- Locks the slider of a height gauge by pressing a brass pad against a 15 mm column.
- Distances are from the column's axis, outward along the screw.
- Threaded lug on the slider: M5 x 0.5, from 7.5 to 13.3 mm.
- Pad: 4.4 mm across, its back face at 8.5 mm. A pin 2 mm in diameter and 2 mm long points outward from it. The pad must not turn with the screw.
- Hand lever: inner face at 16.3 mm when released. It has a hexagon socket 5.15 mm across flats and 3 mm deep, and is held by an M2.5 x 5 cap screw on the axis, whose head seats 1 mm above the socket's floor.
- The lever swings 100° from released to locked, and its starting angle must be adjustable at assembly.
- Torque 0.3 N m, thrust about 300 N. Oily workshop air.
- 3,000 needed a year.

The thread moves the screw 0.5 x 100/360 = 0.14 mm in one swing. I therefore place the tip 0.1 mm off the pad when released: it touches after 72°, and the remaining 28° tightens it.

Stainless steel 303 turns cleanly and needs no coating against rust. The body is 5 mm in diameter and 7.7 mm long, threaded for 6.6 mm from the tip. A 3 mm long hexagon, 5 mm across flats, is milled on the outer end. It carries the lever's torque and lets the lever be set in steps of 60°.

One 2.05 mm hole runs right through. At the tip it is a loose socket for the pad's pin, so the pad stands still. At the other end it is the tapping drill for M2.5, threaded 5 mm deep.

Where the threads inside and outside overlap, 0.3 N m gives about 20 MPa of shear, which is low for this steel.

The model, in build123d:

```python
"""Lock screw. The origin is the middle of its tip, 8.6 mm from the column's axis when released; z runs outward."""

from build123d import *

EDGE = 0.2
LOCK_D = 5
LOCK_SCREW = [(LOCK_D, 7.7), (6, 3)]
LOCK_FLATS = 5
LOCK_FLAT_L = 3
CUT = Mode.SUBTRACT


def length(steps):
    return sum(l for _, l in steps)


def flank(steps, start=0, edge=EDGE):
    """The (radius, z) corners of a stepped round piece, its outer edges chamfered."""
    radii, z, points = [0, *(d / 2 for d, _ in steps), 0], start, []
    for before, r, after, (_, l) in zip(radii, radii[1:], radii[2:], steps):
        points += [(r - edge, z), (r, z + edge)] if r - before > edge else [(r, z)]
        z += l
        points += [(r, z - edge), (r - edge, z)] if r - after > edge else [(r, z)]
    return points


def section(points, plane=Plane.XZ):
    with BuildSketch(plane) as sketch:
        with BuildLine():
            Polyline(points, close=True)
        make_face()
    return sketch.sketch


def stepped(steps, start=0, edge=EDGE):
    return section([(0, start), *flank(steps, start, edge), (0, start + length(steps))])


def sleeve(steps, bore, start=0, edge=EDGE):
    with BuildPart() as part:
        revolve(stepped(steps, start, edge), Axis.Z)
        Hole(bore / 2)
    return part.part


with BuildPart() as part:
    add(sleeve(LOCK_SCREW, 2.05))
    with Locations((0, 0, length(LOCK_SCREW))):
        Hole(1.25, 5)
    with BuildSketch(Plane.XY.offset(length(LOCK_SCREW))):  # the lever is set on this hexagon in steps of 60 degrees
        Circle(LOCK_D)
        RegularPolygon(LOCK_FLATS / 2, 6, major_radius=False, mode=CUT)
    extrude(amount=-LOCK_FLAT_L, mode=CUT)

result = part.part
```
